- The sliding member of a spring strut that steadies the ankle of a leg brace.
- Datum: the centre of the ball in the lower rod end; lengths run up from it.
- Rod end: M5 female thread, 11 mm deep, opening at 27. It is locked by a thin M5 nut.
- Guide: a lined bush of 8 mm bore; the rod slides 32 mm in it at every full ankle movement.
- Spring: 94 mm long as fitted, between two loose pistons, each 3 mm thick with a 6.1 mm bore.
- The rod must push the lower piston up from 147.3, and pull the upper piston down by a self-locking M5 nut.
- Force: 261 N in compression, 240 N in tension, thousands of times a day.
- Dust and sweat, no lubrication.
- Needed: 20 a year.

Sliding dry in a lined bush calls for a hard, smooth surface on a light rod. The rod is turned from 7075-T6 and hard anodised. The shank is drawn at its finished 7.96 mm, a running fit in the 8 mm bush. It is turned to 7.93 mm, because a coating 0.03 mm thick grows outward by half its thickness on each side: 7.93 + 2 × 0.015 = 7.96 mm.

The lower M5 thread enters the rod end by 10 of its 11 mm. That puts the rod's end at 17 and its shoulder at 147.3 - 17 = 130.3 mm from there. With its relief the thread is 16 mm long, so the locking nut has room outside the rod end.

At the shoulder the rod steps down to a 6 mm spindle, which passes both pistons and the spring. The step pushes the lower piston. The spindle is 94 + 2 × 3 = 100 mm long, and a 9 mm M5 end carries the nut that pulls the upper one. Overall length is 239.3 mm.

Both threads end in a relief of 3.8 mm diameter, the weakest section: 261 / 11.3 = 23 MPa, low enough for steady cycling.

CAD program (CadQuery, mm):

```python
"""Strut rod. z = 0 is its lower end, 17 mm above the centre of the lower rod end's ball."""

import math
import cadquery as cq

ANKLE_X, ANKLE_Z = -2, 97  # middle of the ankle axis
SHANK_LENGTH = 390
SHANK_LEAN = 8
PIN_D = 8
RUN_FIT = 0.04
CRANK_AT = (50, -12)
CRANK_X = 55.5
ROD_END_FEMALE_B = 8  # ball width
ROD_END_FEMALE_H = 27  # ball's centre to the end of the shank
STRUT_TOP_X = 94
EYE_L, BALL_W = ROD_END_FEMALE_H, ROD_END_FEMALE_B
BARREL_L = 132
PLUG_L = 8
STUD_L, STUD_RELIEF = 10, (3.8, 2)
STRUT_CAP_L = 8
SKIRT_L = 24
ROD_THREADS, SPINDLE_D = (16, 9), 6
ROD_D = PIN_D - RUN_FIT
STRAPS = {"upper thigh": (144, 36), "lower thigh": (92, 0), "upper calf": (-102, 0), "lower calf": (-198, 19)}  # height, spare end
STRUT_STUD_Z = STRAPS["upper calf"][0]
FOOT = cq.Location((ANKLE_X, 0, 0))
SHANK = cq.Location((0, 0, ANKLE_Z)) * cq.Location((0, 0, 0), (1, 0, 0), -SHANK_LEAN) * cq.Location((0, 0, SHANK_LENGTH))


def ankle_plane(side, x, at=(ANKLE_X, 0, -SHANK_LENGTH)):
    """Faces outward on that side, with Y up."""
    return cq.Plane(cq.Vector(at) + cq.Vector(side * x, 0, 0), (0, side, 0), (side, 0, 0))


def foot_plane(side, x):
    return ankle_plane(side, x, (0, 0, ANKLE_Z))


def position(location):
    return cq.Vector(location.toTuple()[0])


CRANK_BALL = cq.Location(foot_plane(1, CRANK_X + BALL_W / 2)) * cq.Location((*CRANK_AT, 0))
STRUT_LOW, STRUT_HIGH = position(FOOT * CRANK_BALL), position(SHANK * cq.Location((STRUT_TOP_X, 0, STRUT_STUD_Z)))
STRUT_L = (STRUT_HIGH - STRUT_LOW).Length
BARREL_TOP = STRUT_L - EYE_L - STRUT_CAP_L
BARREL_LOW = BARREL_TOP - BARREL_L
ROD_LOW = EYE_L - STUD_L
SPINDLE_L = BARREL_L - PLUG_L - SKIRT_L
UPRIGHT_STRUT_L = (cq.Vector(STRUT_TOP_X, 0, ANKLE_Z + SHANK_LENGTH + STRUT_STUD_Z) - STRUT_LOW).Length  # the spring centres the upright shank
ROD_SHOULDER = round(BARREL_LOW + PLUG_L + UPRIGHT_STRUT_L - STRUT_L - ROD_LOW, 1)
ROD_L = ROD_SHOULDER + SPINDLE_L + ROD_THREADS[1]


def threaded_end(d, shoulder, length, relief):
    """Half section from a shoulder over its relief to the tip of a thread; length is signed."""
    way = math.copysign(1, length)
    neck, tip = shoulder + way * relief[1], shoulder + length
    return [(relief[0] / 2, shoulder), (relief[0] / 2, neck), (d / 2, neck), (d / 2, tip - way * 0.6), (d / 2 - 0.6, tip)]


def strut_rod_profile():
    """The spindle carries spring and pistons between its shoulder and its nut."""
    low, high = ROD_THREADS[0], ROD_L - ROD_THREADS[1]
    shank = [(ROD_D / 2, low), (ROD_D / 2, ROD_SHOULDER), (SPINDLE_D / 2, ROD_SHOULDER), (SPINDLE_D / 2, high)]
    return [(0, 0), *reversed(threaded_end(5, low, -ROD_THREADS[0], STUD_RELIEF)), *shank, *threaded_end(5, high, ROD_THREADS[1], STUD_RELIEF), (0, ROD_L)]


profile = strut_rod_profile()

result = cq.Workplane("XZ").polyline(profile).close().revolve(360, (0, 0, 0), (0, 1, 0))
```
